A motor may lie on a dealer's shelf for months before its sockets are used. Each socket needs a cover that keeps dust out, comes off by hand without a tool, and can be tied to the motor so that it is not lost.

Measured from the socket's mouth towards the motor:
- thread M23 x 1, from 0 to 10, not to be damaged;
- a plain nose, 22.4 across, behind it;
- a rubber O-ring on the nose, 24 across outside and 2 thick, its middle at 15;
- a shoulder, 25 across, at 19.5.

The next socket is 30 away, centre to centre, and wears the same cover. The motor's top runs beneath both, 18.3 below their centres. The pull to remove it should be about 25 N. Two a motor make 6,000 a year, and the user may throw them away, so they must cost very little.

The cap is pushed on rather than screwed, so it needs no thread and leaves a simple mould. HDPE is cheap, tough and slides over rubber.

The bore starts at 23.2, clear of the M23 thread, and opens with 0.75° of draft to 23.6 where the O-ring lies. That squeezes the ring by 0.2 on each side, which seals and holds the cap. The 25 N pull is still to be tested. The inside is 19 deep, so the floor meets the socket's mouth 0.5 before the edge would meet the shoulder.

The sleeve's wall thins from 1.2 to about 0.8 towards the mouth, soft enough to give over the ring. The rim is 26.6 across and fluted for the fingers, and leaves 3.4 to the next cap. A tab on the rim has a 1.5 eye for a cord; the sleeve's foot covers 0.2 of it, so the cord may be 1.2 thick at most. The end face has shallow rings, 0.3 to 0.6 deep, in a floor of 1.8.

CAD program (CadQuery, mm):

```python
"""Dust cap. z = 0 is the outer face of its closed end, and z runs towards the motor; the socket's mouth lies at z = 1.8."""

import math
import cadquery as cq

DRAFT = 1
CAP_D, CAP_RIM_T, CAP_L, CAP_SLEEVE_D, CAP_FLOOR = 26.6, 4.4, 20.8, 25.7, 1.8
CAP_DRAFT, CAP_BORE = 0.75, 23.2  # clears the M23 thread and squeezes the nose's O-ring by 0.2
CAP_FLUTES, CAP_FLUTE_R, CAP_FLUTE_DEPTH = 30, 0.8, 0.55
CAP_RING_D, CAP_CENTRE_D, CAP_DISC_D, CAP_STEP = 19.4, 11.4, 9.4, 0.3
CAP_ARC_D, CAP_ARC, CAP_ARC_ANGLE = 16, 85, 165
TAB_ANGLE, TAB_REACH, TAB_W, TAB_ROOT, EYE_AT, EYE_D = 69, 15, 8, 32, 13.4, 1.5


def tan(angle):
    return math.tan(math.radians(angle))


def polar(radius, angle):
    return radius * math.cos(math.radians(angle)), radius * math.sin(math.radians(angle))


def ring(outside, bore, length):
    """A plain ring on z = 0."""
    return cq.Workplane("XY").circle(outside / 2).circle(bore / 2).extrude(length)


lean = CAP_RIM_T * tan(DRAFT)
root = polar(CAP_D / 2 - 0.3, TAB_ROOT)
cap = cq.Workplane("XY").circle(CAP_D / 2 - lean).extrude(CAP_RIM_T, taper=-DRAFT)
flutes = [a for k in range(CAP_FLUTES) if TAB_ROOT - 3 < (a := 360 * (k + 0.5) / CAP_FLUTES) < 363 - TAB_ROOT]
cap = cap.cut(
    cq.Workplane("XY")
    .pushPoints([polar(CAP_D / 2 + CAP_FLUTE_R - CAP_FLUTE_DEPTH, TAB_ANGLE + a) for a in flutes])
    .circle(CAP_FLUTE_R + lean)
    .extrude(CAP_RIM_T, taper=DRAFT)
)

# Tab with an eye for a tether
corners = [(root[0], -root[1]), (TAB_REACH, -TAB_W / 2), (TAB_REACH, TAB_W / 2), root]
tab = cq.Sketch().polygon(corners + corners[:1]).vertices(">X").fillet(2).reset()
cap = cap.union(
    cq.Workplane("XY", origin=(0, 0, CAP_RIM_T))
    .placeSketch(tab)
    .extrude(-CAP_RIM_T, taper=DRAFT)
    .rotate((0, 0, 0), (0, 0, 1), TAB_ANGLE)
)
cap = cap.cut(
    cq.Workplane("XY")
    .pushPoints([polar(EYE_AT, TAB_ANGLE)])
    .circle(EYE_D / 2 + lean)
    .extrude(CAP_RIM_T, taper=DRAFT)
)

cap = cap.union(
    cq.Workplane("XY", origin=(0, 0, CAP_RIM_T))
    .circle(CAP_SLEEVE_D / 2)
    .extrude(CAP_L - CAP_RIM_T, taper=CAP_DRAFT)
)
wide = CAP_BORE + 2 * (CAP_L - CAP_FLOOR) * tan(CAP_DRAFT)
cap = cap.cut(
    cq.Workplane("XZ")
    .polyline([
        (0, CAP_FLOOR),
        (CAP_BORE / 2, CAP_FLOOR),
        (wide / 2, CAP_L - 0.3),
        (wide / 2 + 0.2, CAP_L),
        (0, CAP_L),
    ])
    .close()
    .revolve(360, (0, 0), (0, 1))
    .edges("<Z")
    .fillet(0.4)
)

# A sunken field on the face, with a raised arc and a groove round its middle
arc = (
    cq.Workplane("XY")
    .polyline([(0, 0), polar(CAP_D, CAP_ARC_ANGLE - CAP_ARC / 2), polar(CAP_D, CAP_ARC_ANGLE + CAP_ARC / 2)])
    .close()
    .extrude(CAP_STEP)
    .intersect(ring(CAP_ARC_D, CAP_DISC_D, CAP_STEP))
)
sunk = cq.Workplane("XY").circle(CAP_RING_D / 2).extrude(CAP_STEP).cut(arc)
cap = cap.cut(sunk).cut(ring(CAP_CENTRE_D, CAP_DISC_D, 2 * CAP_STEP))

result = cap
```
